- Houses a robot's second wrist joint and joins it to the first. 4,000 a year, IP54.
- Datum: joint axis z (toward the lid) crosses port axis x at zero.
- Gear: 80 mm outside, seats at z = −33.5 from below; twelve M3 screws on a 74 mm circle reach 4.5 mm further.
- Shaft bearing 20 × 32 × 7, z = −36.5 to −29.5; seal 20 × 30 × 4 from z = −42.
- Stator 60 × 16, z = −24 to −8, bonded. Its rear plate rests at z = 5, with four M3 screws on a 68 mm circle.
- Lid: 90 mm round, on a plane tilted 22° that crosses the axis at z = 29, high toward +x.
- First wrist: 73.9 mm spigot, 8 mm long, face at x = 72.85. Six radial M4 threads lie 4.3 mm inside; a 4 mm pin stands at +y. A rubber band covers the screws at 87.4 mm diameter.
- Wires pass from port to lid. The next link turns below z = −62; only its rubber band reaches on to z = −60.8, where it seals on a PTFE wear ring. The ring snaps onto this housing on an 85.4 mm seat, z = −61.5 to −59.5.
- Loads: 50 N m bending at the port; 130 N m in a brake stop.

Two crossing barrels with a motor cup between them can't be cored with steel that draws out, and milling them from solid wastes most of the block. So this is A356, gravity die cast round a sand core and treated to T6. The outer wall is 3.5 mm, with an 8 mm blend where the barrels meet.

A web separates gear and motor and carries the bearing hub. It is 4 mm thick under the gear's seat and 3.4 mm from there in to the hub. It is too thin for the gear's screws, whose threads are 5.5 mm deep, so twelve ribs behind it take them. The ribs also tie the motor cup to the outer wall.

Bores and faces are machined after heat treatment, because gear, bearing and stator have to share one axis. The port has a 74 mm socket, 9 mm deep, with a keyway for the pin. Its screw heads seat at radius 39.4 mm, which leaves 2.4 mm of wall under them and keeps them below the band. Powder coat protects the outside.

CAD program (FreeCAD, mm):

```python
"""Long wrist housing."""

import math
import FreeCAD as App
import Part
from FreeCAD import Vector

FOREARM_OFFSET = 39.3
WRIST_OFFSET = 174.15
PITCH = {2: 0.4, 2.5: 0.45, 3: 0.5, 4: 0.7, 5: 0.8, 6: 1, 8: 1.25}
CLEARANCE = {2: 2.4, 2.5: 2.7, 3: 3.4, 4: 4.5, 5: 5.5, 6: 6.6, 8: 8.5}
COUNTERBORE = {3: 6, 4: 7.4, 5: 9, 6: 11, 8: 14}
BEARING_WIDTH, BEARING_SECTION = 7, 6  # series 68
LEAD_IN = 0.5
BOND, BEARING_BOND = 0.025, 0.012  # glue lines
STOCK, CORE_PRINT, CAST_ROUND = 1.5, 12, 2  # on castings
SEAL_WIDTH, SEAL_SECTION, HUB_LIP, HUB_WALL = 4, 5, 1.5, 3.5
LEAD_SLOT_Y, LEAD_SLOT_W = 13, 11
DOWEL_PLAY = 0.04
KEY_D = 4
KEYWAY_DEPTH = 6
BAND_SUNK = 1.3
WRIST_BAND_SEAT = 8.3
WRIST_SPIGOT, WRIST_SCREWS, WRIST_SCREW, WRIST_SCREW_BACK, WRIST_SCREW_SEAT = 8, 6, 4, 4.3, 39.4
WEAR_RING_T, WEAR_RING_W, WRIST_GAP = 1, 2, 0.5
WEAR_BEAD, WEAR_LIP = 0.4, 0.8

# The joint module's origin is where its axis (z, toward the lid) meets that of its side port (x).
r = 45  # housing
out = 62  # output face, below the origin
port = WRIST_OFFSET - FOREARM_OFFSET - out  # port face; wrist 2 has a longer port
rim = 29  # the lid's slanted rim, at the axis
slant = 22
top = 55  # the lid's crown
blend = 8
wall = 3.5
neck_wall = 3.5  # behind a seam
spigot_r = 37
flange_t = 0
gear_r = 40  # strain wave gear
gear_bolt_r = 37
gear_screws = 12
brim_r = 33
spline_t = 7.5
bearing_t = 17.5
brim_t = 3
screw = 3
gear_screw_l = 25
web = 4
motor_r = 30
stack = 16
end_turns = 4.5
journal_d = 20
plate = 5  # the bearing plate's underside
plate_screws = 4
plate_screw = 3

face = -out
end = face + WRIST_GAP
port_r = r - 0.5
seat_r = r - BAND_SUNK
spline = face + flange_t
bearing = spline + spline_t + 0.5
brim = bearing + bearing_t
gear_seat = brim + brim_t
floor = gear_seat + web
front = floor - BEARING_WIDTH
seal = front - HUB_LIP - SEAL_WIDTH
journal_r = journal_d / 2
race_r = journal_r + BEARING_SECTION
stator = floor + 1 + end_turns
barrel_r = motor_r + wall
plate_bolt_r = motor_r + plate_screw + 1
socket_depth = WRIST_SPIGOT + 1
gear_thread = gear_screw_l - bearing_t - brim_t + 2 * PITCH[screw]
plate_thread = 7 + 2 * PITCH[plate_screw]

X, Y, Z = Vector(1, 0, 0), Vector(0, 1, 0), Vector(0, 0, 1)
ALONG_X = App.Placement(Vector(), App.Rotation(Y, 90))


def placed(shape, placement):
    return shape.transformed(placement.toMatrix())


def polar(r, angle):
    return r * math.cos(math.radians(angle)), r * math.sin(math.radians(angle))


def angles(count):
    """Evenly spaced, half a step to each side of +x."""
    return [(k + 0.5) * 360 / count for k in range(count)]


def circle_of(r, count):
    return [polar(r, a) for a in angles(count)]


def shifted(contour, z):
    return [(r, z + h) for r, h in contour]


def to_axis(contour):
    return [(0, contour[0][1]), *contour, (0, contour[-1][1])]


def ring_section(r0, r1, z0, z1):
    return [(r0, z0), (r1, z0), (r1, z1), (r0, z1)]


def revolved(section, rounds=()):
    """A section of (radius, z) turned about z; rounds are (corner, radius)."""
    radii = dict(rounds)
    points = [Vector(x, 0, z) for x, z in section]
    corners = []
    for i, p in enumerate(points):
        radius = radii.get(section[i], 0)
        if not radius:
            corners.append((p, None, p))
            continue
        a = (points[i - 1] - p).normalize()
        b = (points[(i + 1) % len(points)] - p).normalize()
        half = a.getAngle(b) / 2
        reach = radius / math.tan(half)
        middle = p + (a + b).normalize() * (radius / math.sin(half) - radius)
        corners.append((p + a * reach, middle, p + b * reach))
    edges = []
    for i, (start, middle, stop) in enumerate(corners):
        if middle is not None:
            edges.append(Part.Arc(start, middle, stop).toShape())
        edges.append(Part.LineSegment(stop, corners[(i + 1) % len(corners)][0]).toShape())
    return Part.Face(Part.Wire(edges)).revolve(Vector(), Z, 360)


def blind_hole(d, z, depth, drill, beyond):
    """From z; a negative depth goes down. Its drill runs on beyond it, and ends in a 140 degree point."""
    core, way = drill / 2, math.copysign(1, depth)
    bottom = z + depth + way * beyond
    return revolved([(0, z), (d / 2, z), (d / 2, z + depth), (core, z + depth), (core, bottom),
                     (0, bottom + way * core * math.tan(math.radians(20)))])


def tapped(d, z, depth):
    return blind_hole(d, z, depth, d - PITCH[d], 2 * PITCH[d])


def radial(angle, r, z):
    """A place on a cylinder about z, with its own z pointing outward."""
    return App.Placement(Vector(), App.Rotation(Z, angle)) * App.Placement(Vector(r, 0, z), App.Rotation(Y, 90))


def seam_cuts():
    """What is turned and drilled off a cast female seam that faces -z."""
    turned = revolved([(0, -2 * STOCK), (r + 3, -2 * STOCK),
                       (r + 3, WRIST_BAND_SEAT), (seat_r, WRIST_BAND_SEAT), (seat_r, 0),
                       (spigot_r + LEAD_IN, 0), (spigot_r, LEAD_IN), (spigot_r, socket_depth),
                       (0, socket_depth)])
    # the notch for a wrist's key
    key_w = KEY_D + DOWEL_PLAY
    keyway = Part.makeBox(key_w, r, KEYWAY_DEPTH, Vector(-key_w / 2, 0, 0))
    small, large = CLEARANCE[WRIST_SCREW] / 2, COUNTERBORE[WRIST_SCREW] / 2
    hole = revolved(to_axis([(small, -4), (small, 0), (large, 0), (large, 7)]))
    return [turned, keyway] + [placed(hole, radial(a + 30, WRIST_SCREW_SEAT, WRIST_SCREW_BACK))
                               for a in angles(WRIST_SCREWS)]


def wear_seat():
    """A ramp and a lip, behind which the wear ring's bead snaps in."""
    ring_r = seat_r - WEAR_RING_T
    root = ring_r - WEAR_BEAD
    return shifted([(root, 0), (ring_r, WEAR_BEAD), (ring_r, WEAR_LIP), (root, WEAR_LIP),
                    (root, WEAR_RING_W), (r + 3, WEAR_RING_W)], end)


def gear_bore():
    return [(gear_r + 0.3, end), (gear_r, end + 0.3), (gear_r, gear_seat), (brim_r - 1, gear_seat)]


def seal_bore():
    seal_r = journal_r + SEAL_SECTION
    return [(race_r + HUB_WALL + 1, seal), (seal_r + 0.3, seal), (seal_r, seal + 0.8),
            (seal_r, front - HUB_LIP), (race_r - HUB_LIP, front - HUB_LIP)]


def motor_bore():
    bore_r = motor_r + BOND
    return [(r - wall - 0.5, plate), (bore_r + LEAD_IN, plate), (bore_r, plate - LEAD_IN),
            (bore_r, stator), (bore_r - 3, stator)]


def front_bore():
    """The front bearing is bonded in, since it takes the wave generator's thrust both ways."""
    bore_r, lip = race_r + BEARING_BOND, race_r - HUB_LIP
    return [(bore_r + LEAD_IN, floor), (bore_r, floor - 0.6), (bore_r, front), (lip, front),
            (lip, front - HUB_LIP - 1)]


def housing_skin():
    """Barrel and port, blended, with stock on the two mating ends."""
    reach = 2 * r
    barrel = Part.makeCylinder(r, 2 * reach, Vector(0, 0, -reach)).rotated(Vector(), Z, 180)
    skin = barrel.fuse(placed(Part.makeCylinder(port_r, reach), ALONG_X))
    skin = skin.makeFillet(blend, [e for e in skin.Edges if isinstance(e.Curve, Part.BSplineCurve)])
    skin = skin.common(Part.makeBox(reach + port + STOCK, 2 * reach, 2 * reach,
                                    Vector(-reach, -reach, end - STOCK)))
    above = Part.makeBox(4 * reach, 4 * reach, 2 * reach, Vector(-2 * reach, -2 * reach, 0))
    return skin.cut(placed(above, App.Placement(Vector(0, 0, rim), App.Rotation(Y, -slant))))


def housing_room():
    """The cored inside: gear chamber, web with bearing hub, motor barrel on ribs, and the cable way into the port."""
    hub_r, cored_r, rib_top = race_r + HUB_WALL, race_r - HUB_LIP - STOCK, gear_seat + gear_thread + 5
    port_back = port - neck_wall - WRIST_BAND_SEAT
    room = placed(revolved(ring_section(0, port_r - wall, 0, port_back),
                           [((port_r - wall, port_back), CAST_ROUND)]), ALONG_X)
    # the gear chamber's wall crosses the port
    room = room.cut(Part.makeBox(4 * r, 4 * r, r, Vector(-2 * r, -2 * r, rib_top - r)))
    mouth = min(r + 1, port - socket_depth - 1)
    room = room.fuse(Part.makeCylinder(spigot_r - STOCK, port + CORE_PRINT - mouth).transformed(
        (App.Placement(Vector(mouth, 0, 0), App.Rotation(Y, 90))).toMatrix()))
    room = room.fuse(revolved(ring_section(0, r - wall, floor, top + CORE_PRINT),
                              [((r - wall, floor), CAST_ROUND)]).rotated(Vector(), Z, 180))
    room = room.cut(revolved([(motor_r - 5, floor - 1), (barrel_r + 3, floor - 1), (barrel_r + 3, floor),
                              (barrel_r, floor), (barrel_r, plate + STOCK), (motor_r - 2, plate + STOCK),
                              (motor_r - 2, floor), (motor_r - 5, floor)],
                             [((x, floor), CAST_ROUND) for x in (barrel_r, motor_r - 2)]))
    # ribs, which take the gear's screws
    rib_l = r - motor_r - 2
    rib = Part.makeBox(rib_l, 2 * screw, rib_top - floor,
                       Vector((motor_r + r) / 2 - rib_l / 2, -screw, floor))
    for a in angles(gear_screws):
        room = room.cut(rib.rotated(Vector(), Z, a))
    for x, y in circle_of(plate_bolt_r, plate_screws):
        room = room.cut(Part.makeCylinder(plate_screw + 0.25, plate + STOCK - floor, Vector(x, y, floor)))
    # slot for the motor's leads
    slot_z = stator + stack - 1
    slot = Part.makeBox(motor_r, LEAD_SLOT_W, r / 2,
                        Vector(motor_r / 2, LEAD_SLOT_Y - LEAD_SLOT_W / 2, slot_z))
    room = room.fuse(slot.common(Part.makeCylinder(barrel_r + 1, r / 2, Vector(0, 0, slot_z))))
    chamber = revolved(to_axis([(gear_r - STOCK, end - CORE_PRINT), (gear_r - STOCK, gear_seat - STOCK),
                                (brim_r, gear_seat - STOCK), (brim_r, gear_seat + 0.6),
                                (hub_r, gear_seat + 0.6), (hub_r, seal - STOCK),
                                (cored_r, seal - STOCK), (cored_r, floor + 1)]),
                       [(corner, CAST_ROUND) for corner in ((hub_r, gear_seat + 0.6), (brim_r, gear_seat + 0.6),
                                                            (gear_r - STOCK, gear_seat - STOCK))])
    return room.fuse(chamber.rotated(Vector(), Z, 45)).removeSplitter()


# The port's mating face, with z pointing into the housing.
port_place = App.Placement(Vector(port, 0, 0), App.Rotation(Y, -90))

cuts = [
    housing_room(),
    revolved([(brim_r - 1, end - 3), (r + 3, end - 3), *wear_seat()[::-1], *gear_bore()]),
    revolved(to_axis([(seal_bore()[0][0], end), *seal_bore()])),
    revolved(to_axis([(motor_bore()[0][0], top), *motor_bore()])),
    revolved(to_axis(front_bore())),
]
gear_hole = tapped(screw, gear_seat, gear_thread)
cuts += [gear_hole.translated(Vector(x, y, 0)) for x, y in circle_of(gear_bolt_r, gear_screws)]
plate_hole = tapped(plate_screw, plate, -plate_thread)
cuts += [plate_hole.translated(Vector(x, y, 0)) for x, y in circle_of(plate_bolt_r, plate_screws)]
cuts += [placed(cut, port_place) for cut in seam_cuts()]

part = housing_skin()
for cut in cuts:
    part = part.cut(cut)

result = part.removeSplitter()
Part.show(result)
```
